Two batteries stand side by side on the steel floor of a slope mower's electrical box. A strap over the top presses them down; this part stops them sliding. The datum is the midpoint between them.

- Each battery: 151 × 98 mm on the floor, 95 mm high, 3.9 kg, centred 78.5 mm to the left or right. Cases can be 2 mm oversize.
- The strap's feet are 24 mm wide and reach from 159 to 185 mm on each side. M5 screws come up through the floor at 174.6 mm into nuts on the feet.
- Banks of up to 40 degrees in any direction, with vibration.
- Room: 57 mm toward the box's front wall and 187 mm to each side.
- Batteries are changed through the rear of the box, by hand.
- 400 a year.

On a 40 degree bank each battery slides with 3.9 × 9.81 × 0.64 = 24.5 N. A low edge round its foot is enough, because the strap stops it from climbing out.

One flat plate, 3 mm thick, has a pocket for each battery. The pockets are 153.6 × 100.6 mm, so an oversize case still drops in, and a low edge is easy to lift a battery over. The long edges are 4.7 mm wide. Taken as two beams fixed at their ends over 310 mm, they share 49 N and see about 57 MPa, which S235 carries easily.

The plate is 369 × 110 mm and runs out under the strap's feet. The strap's own two screws pass through 5.5 mm holes in it, so it needs no fixings of its own. It is laser cut with no bends, and powder coated against damp.

The part in CadQuery (millimetres):

```python
"""Battery fence."""

import cadquery as cq

SIDES = (1, -1)  # left, right
CLEAR = {3: 3.4, 4: 4.5, 5: 5.5, 6: 6.6, 8: 9, 10: 11, 12: 13}  # clearance holes, ISO 273
BATTERY = (151, 98, 95)
BATTERY_Y = 404
BATTERY_GAP = 6
BATTERY_X, BATTERY_PLAY, FENCE_T, FENCE_W = (BATTERY[0] + BATTERY_GAP) / 2, 2.6, 3, 6  # the pockets take a battery 2 over its size
STRAP_T = 2
STRAP_FOOT = 26
STRAP_X = BATTERY[0] + BATTERY_GAP / 2 + BATTERY_PLAY + STRAP_T
STRAP_SCREWS = [(s * (STRAP_X + STRAP_FOOT - 10), BATTERY_Y) for s in SIDES]

pockets = (
    cq.Workplane("XY")
    .pushPoints([(s * BATTERY_X, 0) for s in SIDES])
    .rect(BATTERY[0] + BATTERY_PLAY, BATTERY[1] + BATTERY_PLAY)
    .extrude(FENCE_T)
    .edges("|Z")
    .fillet(2)
)

fence = (
    cq.Workplane("XY")
    .rect(2 * (STRAP_X + STRAP_FOOT), BATTERY[1] + 2 * FENCE_W)
    .extrude(FENCE_T)
    .edges("|Z")
    .fillet(4)
    .cut(pockets)
    .pushPoints([(x, y - BATTERY_Y) for x, y in STRAP_SCREWS])
    .circle(CLEAR[5] / 2)
    .cutThruAll(both=True) if False else
    cq.Workplane("XY")
    .rect(2 * (STRAP_X + STRAP_FOOT), BATTERY[1] + 2 * FENCE_W)
    .extrude(FENCE_T)
    .edges("|Z")
    .fillet(4)
    .cut(pockets)
    .cut(
        cq.Workplane("XY")
        .pushPoints([(x, y - BATTERY_Y) for x, y in STRAP_SCREWS])
        .circle(CLEAR[5] / 2)
        .extrude(FENCE_T)
    )
)

result = fence
```
